On each rear leg of a folding chair, a welded tab holds the pivot on which the seat's rear turns. The leg is a 22 mm steel tube, and the pivot, an 8 mm shoulder, is 23 mm ahead of its axis. The seat's side face lies 7 mm inboard of the leg's inner face. The tab works between that face and the screw's head, which is 2.7 mm thick, and needs 0.4 mm of play on both sides. When the chair folds, the pivot passes inside the front leg, whose inner face is level with the rear leg's, so the head mustn't stand out beyond it. The pivot force reaches 1,110 N. Left and right sides need 200,000 tabs a year in all.

The 7 mm beside the seat must hold the tab, the screw's head and the play. With 2.5 mm strip they take 6 mm, which leaves 1 mm to the front leg. To get there the tab steps 4.1 mm inward from the leg's face, through two 45 degree bends with an inside radius of one thickness.

A flat foot would touch the round leg only along a line. This one wraps the leg through 45 degrees and runs on 3 mm straight, which gives the weld a close joint.

The tab is 30 mm wide at the leg. There a force along the leg, 1,110 N × 23 mm = 26 N·m, gives about 70 MPa in S355 strip. It narrows to an eye of 10.5 mm radius round the 8.4 mm hole, whose edge is 8 mm clear of the nearest bend. A force along the tab bends the strip flatwise, because of the step: 1,110 N × 4.1 mm = 4.6 N·m gives about 145 MPa at the leg. Even the sum of the two, about 215 MPa, is below the steel's yield of 355 MPa.

A progressive die makes it from coil. The shape is symmetrical about its middle, so one tool serves left and right.

The model, in OpenSCAD:

```openscad
// Pivot tab.

$fn = 96;

TUBE = 22;
LEG_Y = 211; // half the distance between the legs
STRIP = 2.5;
TAB_W = 30;
TAB_EYE = 10.5;
// the foot hugs the leg through this angle, and runs on straight
TAB_WRAP = 45;
TAB_HEEL = 3;
TAB_CORNER = 2;
// steps the tab inward, so that its screw passes the front leg
JOGGLE_AT = 3.5;
JOGGLE_ANGLE = 45;
CAP_D = 24;
SEAT_Y = 192.5;
LAND_H = 0.5;
SHOULDER_HOLE = 8.4;
END_PLAY = 0.4;

LEG_IN = LEG_Y - TUBE / 2;
LAND_Y = SEAT_Y + LAND_H;
JOGGLE = LEG_IN - LAND_Y - END_PLAY - STRIP;
TAB_REACH = (TUBE + CAP_D) / 2;
JOGGLE_TANGENT = 1.5 * STRIP * tan(JOGGLE_ANGLE / 2);
JOGGLE_END = JOGGLE_AT + 2 * JOGGLE_TANGENT + JOGGLE / tan(JOGGLE_ANGLE);

tip = TAB_REACH + TAB_EYE + STRIP; // beyond the eye, which trims it
eps = 0.01;

// The point at the end of the wrap, at this radius from the leg's axis, and this far along the heel.
function around_leg(radius, heel = 0) = [
    -radius * sin(TAB_WRAP) - heel * cos(TAB_WRAP),
    radius * cos(TAB_WRAP) - heel * sin(TAB_WRAP) - TUBE / 2
];

// The points of an arc, both ends included.
function arc(centre, radius, start, end) =
    let (steps = ceil($fn * abs(end - start) / 360))
    [for (i = [0:steps])
        let (a = start + (end - start) * i / steps)
        centre + radius * [cos(a), sin(a)]];

// the bends have an inner radius of STRIP and an outer radius of 2 * STRIP
module strip() {
    rotate([90, 0, 0])
        linear_extrude(height = 2 * TAB_W, center = true)
            polygon(concat(
                arc([JOGGLE_AT, 2 * STRIP], 2 * STRIP, -90, JOGGLE_ANGLE - 90),
                arc([JOGGLE_END, JOGGLE - STRIP], STRIP, 90 + JOGGLE_ANGLE, 90),
                [[tip, JOGGLE], [tip, JOGGLE + STRIP]],
                arc([JOGGLE_END, JOGGLE - STRIP], 2 * STRIP, 90, 90 + JOGGLE_ANGLE),
                arc([JOGGLE_AT, 2 * STRIP], STRIP, JOGGLE_ANGLE - 90, -90),
                arc([0, -TUBE / 2], TUBE / 2 + STRIP, 90, 90 + TAB_WRAP),
                [around_leg(TUBE / 2 + STRIP, TAB_HEEL), around_leg(TUBE / 2, TAB_HEEL)],
                arc([0, -TUBE / 2], TUBE / 2, 90 + TAB_WRAP, 90)
            ));
}

module outline() {
    linear_extrude(height = 2 * TAB_W, center = true)
        difference() {
            hull() {
                translate([TAB_REACH, 0])
                    circle(r = TAB_EYE);
                translate([-TUBE, -TAB_W / 2])
                    square([TUBE + JOGGLE_END, TAB_W]);
            }
            translate([TAB_REACH, 0])
                circle(d = SHOULDER_HOLE);
        }
}

// What the rounding takes off the two corners of the heel.
module heel_corners() {
    heel_end = around_leg(TUBE / 2, TAB_HEEL);
    translate([heel_end[0], 0, heel_end[1]])
        rotate([0, -TAB_WRAP, 0])
            translate([0, 0, -eps])
                linear_extrude(height = STRIP + 2 * eps)
                    for (side = [0, 1])
                        mirror([0, side])
                            difference() {
                                translate([-eps, TAB_W / 2 - TAB_CORNER])
                                    square(TAB_CORNER + eps);
                                translate([TAB_CORNER, TAB_W / 2 - TAB_CORNER])
                                    circle(r = TAB_CORNER);
                            }
}

difference() {
    intersection() {
        strip();
        outline();
    }
    heel_corners();
}
```
